If a robot's control fails, its turret must be caught 6.5° past half a turn either way. The part stands in a socket of the base, 274 mm from the turret's axis. Above the socket's floor, which is the datum, the socket is 72 × 21 mm up to 120 mm and then flares to 128 mm wide at 210 and ends at 220; a set screw presses at 80. A 36 mm wide, 19 mm thick dog hangs from the turret on a pivot at 350 mm and swings 39° each way. The turret's rim passes at 270 mm. The drive can push with 11 kN·m, and the arm with its full load carries 6.3 kJ at full speed, part of which the motor's brake takes. After a crash the part is replaced. Needed: 3,000 a year.

The drive's 11 kN·m is 40 kN at 274 mm. The blade should bear that, yet give way in a real crash before the castings do. So I want a ductile steel with a known yield point: S355, 19.05 mm thick like the dog.

It is 70 mm wide in the socket and is struck about 139 mm above the socket's mouth. At this thickness it yields at 345 MPa, which takes 345 × 19.05 × 70² / 6 / 139 = 39 kN. The drive's full push thus only just marks it, and the whole section bends at 58. The flared socket gives it room. Over an estimated 58 mm that takes 3.4 kJ, little more than half of what arrives. The brake must take the rest, and a crash test must show whether it can.

The tip ends at 266 mm, 4 mm under the rim. Its flanks slope at 39°, like the swung dog. In plan the dog is then turned 6.5° against the blade, which leaves a wedge of 2 mm over the thickness, so it meets a flank's outer edge first and must bed in. The blade is a single laser-cut profile that drops in from above, and one set screw holds it. It goes in and out only while the turret is off: its foot must rise 220 mm to leave the socket, and the rim is 4 mm above its tip. So after a crash the turret must be unbolted and hoisted off before the blade can be replaced.

CAD program (build123d, mm):

```python
"""Stop blade, drawn flat with y up. Heights count from 30 mm below the socket's floor."""

import math
from typing import NamedTuple
from build123d import *

TRAVEL = {"J1": (-185, 185), "J2": (-60, 76), "J3": (-233, 79), "J4": (-360, 360), "J5": (-125, 125), "J6": (-360, 360)}
OVERRUN = 1.5  # degrees from the ends of J1, J2 and J3 to their stops
Y = Vector(0, 1, 0)


def outline(corners):
    """A sketch through corners (x, y) or (x, y, radius)."""
    clockwise = sum(a[0] * b[1] - a[1] * b[0] for a, b in zip(corners, corners[1:] + corners[:1])) < 0
    with BuildSketch() as sketch:
        Polygon(*[c[:2] for c in (corners[::-1] if clockwise else corners)], align=None)
        for x, y, radius in (c for c in corners if len(c) > 2):
            fillet(sketch.vertices().sort_by_distance((x, y, 0))[0], radius)
    return sketch.sketch


DOG_Z = 380
DOG_HALF = 18
DOG_SWING = 39
DOG_SHEET = 19.05
BLADE_Y = 264
BLADE_HALF = 35
BLADE_Z = (30, 150, 296)  # its foot, the mouth of its socket, its tip


def both_sides(right):
    return right + [(-x, *rest) for x, *rest in right[::-1]]


def blade_corners():
    """The flanks of its tip slope like the swung dog, which meets their outer edges first at the two stops."""
    swing, past = math.radians(DOG_SWING), math.radians(TRAVEL["J1"][1] + OVERRUN - 180)
    foot, root, tip = BLADE_Z
    flank = [((DOG_Z - z) * math.tan(swing) - DOG_HALF / math.cos(swing) - (BLADE_Y + DOG_SHEET) * math.tan(past), z) for z in (tip - 14, tip)]
    return both_sides([(BLADE_HALF, foot, 5), (BLADE_HALF, root + 20), *flank])


BRACKET_SHEET = 7.94
BEND_R, BEND_K = 12, 0.43
BEND_LENGTH = math.pi / 2 * (BEND_R + BEND_K * BRACKET_SHEET)


class Sheet(NamedTuple):
    """A blank with cut holes (x, y, d), windows, and tapped, reamed and countersunk holes. A bent one folds up by 90 degrees from x = 0."""
    thickness: float
    corners: list
    holes: list = ()
    windows: list = ()
    taps: list = ()
    bent: bool = False
    reams: list = ()
    sunk: list = ()  # x, y, d, the countersink's diameter


STOP_BLADE = Sheet(DOG_SHEET, blade_corners())
piece = STOP_BLADE

t = piece.thickness
with BuildPart() as part:
    with BuildSketch():
        add(outline(piece.corners))
        for window in piece.windows:
            add(outline(window), mode=Mode.SUBTRACT)
        for x, y, d in (*piece.holes, *piece.taps, *piece.reams):
            with Locations((x, y)):
                Circle(d / 2, mode=Mode.SUBTRACT)
    extrude(amount=t)
    for x, y, d, mouth in piece.sunk:
        with Locations((x, y, t)):
            CounterSinkHole(d / 2, mouth / 2, counter_sink_angle=90)
    if piece.bent:
        leg = split(part.part, Plane.YZ.offset(BEND_LENGTH), Keep.TOP, mode=Mode.PRIVATE)
        hinge = Axis((0, 0, t + BEND_R), -Y)
        split(bisect_by=Plane.YZ, keep=Keep.BOTTOM)
        revolve(Pos(-BEND_LENGTH, 0) * leg.faces().sort_by(Axis.X)[0], hinge, 90)
        add((Pos(-BEND_LENGTH, 0) * leg).rotate(hinge, 90))

result = part.part
```
